An encoder sits in a round chamber at the tail of a servo motor. Something has to close that chamber against dust and water jets, and come off again for service.

Measured from the chamber's joint face, rearwards:
- The joint face is about 79 mm square, with grooved corners.
- The chamber's mouth is a 72 mm bore, 6 mm deep, with a 0.5 x 1.5 lead-in.
- M3 threads, 5.8 mm deep, are waiting at (±20.8, ±35.3).
- Two notches in the joint face, on opposite sides, let a screwdriver in under the lid to pry it off. They are 6 mm wide, run 2.5 mm in from the edge and are 1.5 mm deep.
- A loop of signal wires stands up to 2 mm behind the joint face, within 30 mm of the axis.
- 20 mm is free behind the joint.
- The encoder runs at about 110 °C. There is no load beyond handling.
- 60,000 a year.

A lid for a hot, hosed-down chamber needs a seal that doesn't depend on how hard four small screws pull. I put the seal on a register: 71.96 mm across and 5 mm long, with a groove for an O-ring of 1.5 mm cord. The bore squeezes the cord to 1.25 mm, whatever the screws do.

The piece is die-cast in A380 and only the register side is turned. The rim is 3 mm thick, so an M3 x 8 screw reaches 5 mm into its 5.8 mm of thread.

Inside the screws a round crown rises to 6 mm with a 2 mm roof. That leaves 4 mm behind the joint for the loop of wires, and the 3 mm screw heads on the rim finish level with the crown. The hollow and the screw holes are tapered so that they leave the die as cast.

CAD program (OpenSCAD, mm):

```openscad
// Encoder cover.

$fn = 180;
eps = 0.01;
ARC_STEP = 5;  // degrees per facet of the small roundings

FRAME = 80;
FLAT_W = 50;
GROOVE_R = 7;
GROOVE_LEAN = 3;
EDGE_R = 1;
DRAFT = 1;
CORE_DRAFT = 2.5;
CAST_R = 1.5;
LEAD_IN = 0.5;
REGISTER_L = 5;
REGISTER_PLAY = 0.04;
ORING_GROOVE_W = 2;
ORING_GROOVE_DEEP = 1.25;
ORING_FROM_FACE = 2.7;
LOBE = [35.3, 20.8];  // middle of the metal between a flat and a groove
COVER_SCREW_HOLE_D = 3.4;  // M3 clearance
SHIELD_L = 24;
COVER_REGISTER_D = 72;
COVER_T = 3;
COVER_H = 6;
COVER_WALL = 2;
COVER_CROWN_D = 70;
COVER_R = 2.5;

// A point turned about the origin.
function turned(p, a) = [p.x * cos(a) - p.y * sin(a), p.x * sin(a) + p.y * cos(a)];

function arc(centre, r, from, to) =
    let (n = ceil(abs(to - from) / ARC_STEP))
    [for (i = [0:n]) let (a = from + (to - from) * i / n) centre + r * [cos(a), sin(a)]];

GROOVE_CORNER = (FLAT_W / 2 + FRAME / 2 * tan(GROOVE_LEAN)) / (1 + tan(GROOVE_LEAN));

// Centres of the roundings at the groove's edges and in its corner
EDGE_X = FRAME / 2 - EDGE_R;
EDGE_Y = FLAT_W / 2 + EDGE_R * tan(GROOVE_LEAN) - EDGE_R / cos(GROOVE_LEAN);
GROOVE_XY = GROOVE_CORNER + GROOVE_R / cos(GROOVE_LEAN) / (1 + tan(GROOVE_LEAN));

// The square frame, with a groove along each corner for the mounting screws.
function frame_section(inset = 0) =
    let (quarter = concat(
        arc([EDGE_X, EDGE_Y], EDGE_R - inset, 0, 90 - GROOVE_LEAN),
        arc([GROOVE_XY, GROOVE_XY], GROOVE_R + inset, 270 - GROOVE_LEAN, 180 + GROOVE_LEAN),
        arc([EDGE_Y, EDGE_X], EDGE_R - inset, GROOVE_LEAN, 90)
    ))
    [for (k = [0:3]) for (p = quarter) turned(p, 90 * k)];

module drafted_frame(length, angle, inset = 0) {
    low = frame_section(inset);
    high = frame_section(inset + length * tan(angle));
    n = len(low);
    polyhedron(
        points = concat([for (p = low) [p.x, p.y, 0]], [for (p = high) [p.x, p.y, length]]),
        faces = concat(
            [[for (i = [0:n - 1]) i]],
            [[for (i = [n - 1:-1:0]) n + i]],
            [for (i = [0:n - 1]) [i, n + i, n + (i + 1) % n]],
            [for (i = [0:n - 1]) [i, n + (i + 1) % n, (i + 1) % n]]
        )
    );
}

// A round boss, r at its foot, with drafted sides and a rounded top edge.
module crown(r, foot, top, edge_r) {
    lean = 2 * CORE_DRAFT;
    centre = [r - (top - edge_r - foot) * tan(lean) - edge_r / cos(lean), top - edge_r];
    rotate_extrude()
        polygon(concat([[0, foot], [r, foot]], arc(centre, edge_r, lean, 90), [[0, top]]));
}

// The outside of a register with its O-ring groove, from its tip to the joint face.
module spigot(d) {
    r = (d - REGISTER_PLAY) / 2;
    root = d / 2 - ORING_GROOVE_DEEP;
    near = ORING_GROOVE_W / 2 - ORING_FROM_FACE;
    far = -ORING_GROOVE_W / 2 - ORING_FROM_FACE;
    rotate_extrude()
        polygon([
            [0, -REGISTER_L],
            [r - LEAD_IN, -REGISTER_L],
            [r, LEAD_IN - REGISTER_L],
            [r, far],
            [root, far],
            [root, near],
            [r, near],
            [r, eps],
            [0, eps]
        ]);
}

COVER_BORE = COVER_CROWN_D - 2 * COVER_WALL;

module cover_room() {
    crown(COVER_BORE / 2 + eps * tan(2 * CORE_DRAFT), -REGISTER_L - eps, COVER_H - COVER_WALL, CAST_R);
}

module cover_outside() {
    drafted_frame(COVER_T, CORE_DRAFT, SHIELD_L * tan(DRAFT));
    crown(COVER_CROWN_D / 2, 0, COVER_H, COVER_R);
}

// Cored holes for the screws, narrowest under the heads.
module cover_holes() {
    r = COVER_SCREW_HOLE_D / 2;
    for (x = [-LOBE.y, LOBE.y], y = [-LOBE.x, LOBE.x])
        translate([x, y, -eps])
            cylinder(
                h = COVER_T + 2 * eps,
                r1 = r + (COVER_T + eps) * tan(CORE_DRAFT),
                r2 = r - eps * tan(CORE_DRAFT)
            );
}

difference() {
    union() {
        cover_outside();
        spigot(COVER_REGISTER_D);
    }
    cover_room();
    cover_holes();
}
```
